The little finger of our rehabilitation glove needs a piece that keeps the finger close under the bellows on its back. The bellows thrusts with 10.8 N along the finger and bends its middle joint by 80 degrees; without a hold all round, the finger would drop away from it.

Measure from the end nearer the knuckle, along the finger. That end is set into a 16.2 mm wide notch in flat cloth, whose underside lies 6.2 mm above the centre of the finger's rounded back. Bellows holders stand on the crown at 7.7 and 26.9 mm, the second one over the joint to the fingertip piece. They saddle a round of 10.5 mm outside radius. The middle joint is at about 19 mm.

The finger's girth is 65 mm. The holders must be sewn on while the work lies open. It is worn on skin; 20,000 a year.

A tube all round the finger gives the hold. It is made from neoprene faced with woven nylon: the rubber bends with the joint, and the facing keeps the crown from growing under 10.8 N.

I cut it flat on a steel-rule die. The two holders are sewn on first, and then it is flat-locked into a tube at its side, away from the holders on the crown.

The length is 26 mm, from the notch to within 1 mm of the second holder's middle, so that this holder spans the seam to the fingertip.

The cloth is 1.5 mm thick. Its outer radius of 10.5 mm fits the holders. A plain round tube would have an inner girth of only 57 mm, so the palm half hangs 4 mm lower, with straight sides between the two rounds: pi x 18 + 2 x 4 = 64.5 mm, close to the finger's 65.

The part in build123d (millimetres):

```python
"""Short sleeve. z runs along the finger from the end nearer the knuckle; y points to the palm, from the centre of the finger's rounded back."""

from build123d import *

PITCH = 19.5
CLOTH_T = 1.5
STALL_R = 10.5
SLEEVE_LAP = 6.5
PALM_DEEP = 4  # the palm half hangs this much below a plain round tube: a girth of 65, size L


def sleeve_length(groups):
    return SLEEVE_LAP + groups * PITCH


groups = 1

with BuildPart() as sleeve:
    with BuildSketch():
        with Locations((0, PALM_DEEP / 2)):
            SlotCenterToCenter(PALM_DEEP, 2 * STALL_R, rotation=90)
            SlotCenterToCenter(PALM_DEEP, 2 * (STALL_R - CLOTH_T), rotation=90, mode=Mode.SUBTRACT)
    extrude(amount=sleeve_length(groups))

result = sleeve.part
```
